Job: the red outer skin of a cryobox base. It protects a raw board tray from thawing frost and ethanol wipes, and covers its top edge.

From the centre of the tray's underside:
- The tray is 127.42 mm square outside, 125.42 mm inside and 50.68 mm high. Its bottom folds have a 2 mm outside radius.
- Tape 0.07 mm thick covers the upright corners.
- Four 6 mm drain holes at x, y = ±31 mm must stay open.
- A divider grid, 123.5 mm square, is lowered in with at least 0.5 mm a side. Its top then stands at 33 mm.
- A lid, 130.2 mm square inside, slides over with at least 1 mm a side and lands on the rim.

The rim carries 17 N from stacked boxes. The underside rubs on rack shelves under a 3.4 N box. Temperatures run from -196 to +40 °C. Make 200,000 a year.

Paper of 0.1 mm, printed red and varnished before cutting, keeps water off and takes almost nothing from the lid gap. The varnish leaves out the part of each lap that the front or back wing covers, so that the glue holds there. The finished skin is 128 × 127.8 mm, which leaves 1.1 to 1.2 mm a side.

It is one die-cut blank, glued over its back and folded round the tray. The left and right wings carry 12 mm laps that turn the upright corners. The front and back wings then cover the laps, so no board shows there. Each lap's foot is cut at 20°, which leaves a wedge between lap and neighbouring wing in the flat blank.

All four wings turn in 10 mm over the rim, with mitred ends so that they meet without doubling. The turned edge stops 7.8 mm above the grid and leaves it 0.84 mm a side on the way in.

Four 6 mm holes match those in the board. A small chink remains at each bottom corner, with board behind it. Another, about 0.5 mm wide, remains at each corner of the rim, where the wings stop short and the laps end 0.2 mm below the top.

CAD program (FreeCAD, mm):

```python
"""Base wrap. The origin is the centre of the skin's underside, 0.1 mm below the tray's underside."""

from math import radians, sqrt, tan

import FreeCAD as App
import Part
from FreeCAD import Vector

BOX_HEIGHT = 52
BASE_SIZE = 128
BOARD = 1.0  # brown recycled board
STRIP = 0.5  # white divider board
PAPER = 0.1  # wrap
TAPE = 0.07
GLUE = 0.02  # film over a lap, over the rim and under a turn-in
SEAM = 0.04  # between two cut edges that meet
LAP_INSET = PAPER + GLUE  # a lap lies under the covering wing
LAP_FOLD = 0.5  # outside radius round an upright corner
LAP, LAP_MITRE = 12, 20  # length, and degrees at its foot
RIM_FOLD = 2 * PAPER  # outside radius over the rim; laps and corner tape run up to it
TURN_IN = 10
STAY_INSET = LAP_INSET + PAPER
CORE_FOLD = 2 * BOARD  # outside radius of the tray's bottom folds
WRAP_FOLD = CORE_FOLD + PAPER  # tight under the tray; beside tape and laps, glue fills 0.07 at left and right, 0.19 at front and back
CORE_INSET = STAY_INSET + TAPE
RIM = CORE_INSET + BOARD + GLUE + PAPER  # width of the wrapped rim
CELL = 15
PITCH = CELL + STRIP
VENT_D, VENT_SPAN = 6, 4 * PITCH  # four floor vents, under crossings of the grid
FLOOR = PAPER + BOARD
BASE_HEIGHT = BOX_HEIGHT - FLOOR  # the lid's board lands on the base rim
VENTS = [(x, y) for x in (-VENT_SPAN / 2, VENT_SPAN / 2) for y in (-VENT_SPAN / 2, VENT_SPAN / 2)]


def folded(points, radii, thickness=PAPER):
    """Section of folded paper: its outside runs through the points, turning left at right angles."""
    points = [Vector(x, y, 0) for x, y in points]
    runs = [(b - a).normalize() for a, b in zip(points, points[1:])]
    up = Vector(0, 0, 1)
    first = points[0] + up.cross(runs[0]) * thickness
    last = points[-1] + up.cross(runs[-1]) * thickness
    sides = []
    for start, end, depth in ((points[0], points[-1], 0), (first, last, thickness)):
        side = []
        for corner, u, v, radius in zip(points[1:-1], runs, runs[1:], radii):
            centre = corner + (v - u) * radius
            r = radius - depth
            a, b = centre - v * r, centre + u * r
            middle = centre + (u - v) * (r / sqrt(2))
            side.append(Part.LineSegment(start, a).toShape())
            side.append(Part.Arc(a, middle, b).toShape())
            start = b
        side.append(Part.LineSegment(start, end).toShape())
        sides.append(side)
    outside, inside = sides
    head = Part.LineSegment(points[-1], last).toShape()
    foot = Part.LineSegment(first, points[0]).toShape()
    return Part.Face(Part.Wire(outside + [head] + inside[::-1] + [foot]))


def split(shape, point, normal):
    """The piece of the shape on the side of the plane that the normal points to."""
    size = 4 * BASE_SIZE
    half_space = Part.makeBox(size, size, size, Vector(-size / 2, -size / 2, 0))
    half_space.Placement = App.Placement(point, App.Rotation(Vector(0, 0, 1), normal))
    return shape.common(half_space)


def wrap(size, height):
    """Paper skin: lapped wings left and right, covering wings front and back; their folds and turn-ins meet in mitres."""
    covering, lapped, inside = size / 2, size / 2 - LAP_INSET, size / 2 - RIM

    # lap, mitred at its foot
    lap = folded([(lapped, 0), (lapped, lapped), (lapped - LAP, lapped)], [LAP_FOLD])
    lap = lap.translated(Vector(0, 0, WRAP_FOLD)).extrude(Vector(0, 0, height - WRAP_FOLD - RIM_FOLD))
    lap = split(lap, Vector(lapped - LAP_FOLD, 0, WRAP_FOLD), Vector(tan(radians(LAP_MITRE)), 0, 1))

    wings = []
    length = lapped - LAP_FOLD
    for axis, angle, along, wing, side in (
        (Vector(1, 0, 0), 90, Vector(0, length, 0), lapped, 1),
        (Vector(1, 1, 1), 120, Vector(length, 0, 0), covering, -1),
    ):
        # wing, rim and turn-in
        section = folded(
            [(0, 0), (wing, 0), (wing, height), (inside, height), (inside, height - TURN_IN)],
            [WRAP_FOLD, RIM_FOLD, RIM_FOLD],
        )
        section.Placement = App.Placement(Vector(0, 0, 0), App.Rotation(axis, angle))
        normal = Vector(side, -side, 0).normalize()
        wings.append(split(section.extrude(along), Vector(lapped, covering, 0) + normal * (SEAM / 2), normal))

    bottom = Part.makeBox(lapped - WRAP_FOLD, covering - WRAP_FOLD, PAPER)
    skin = bottom.multiFuse(wings + [lap]).removeSplitter()
    for normal in (Vector(0, 1, 0), Vector(1, 0, 0)):
        skin = skin.fuse(skin.mirror(Vector(0, 0, 0), normal)).removeSplitter()
    return skin


tray = wrap(BASE_SIZE, BASE_HEIGHT)

punched = tray.cut([Part.makeCylinder(VENT_D / 2, 3 * PAPER, Vector(x, y, -PAPER)) for x, y in VENTS])

result = punched
Part.show(result)
```
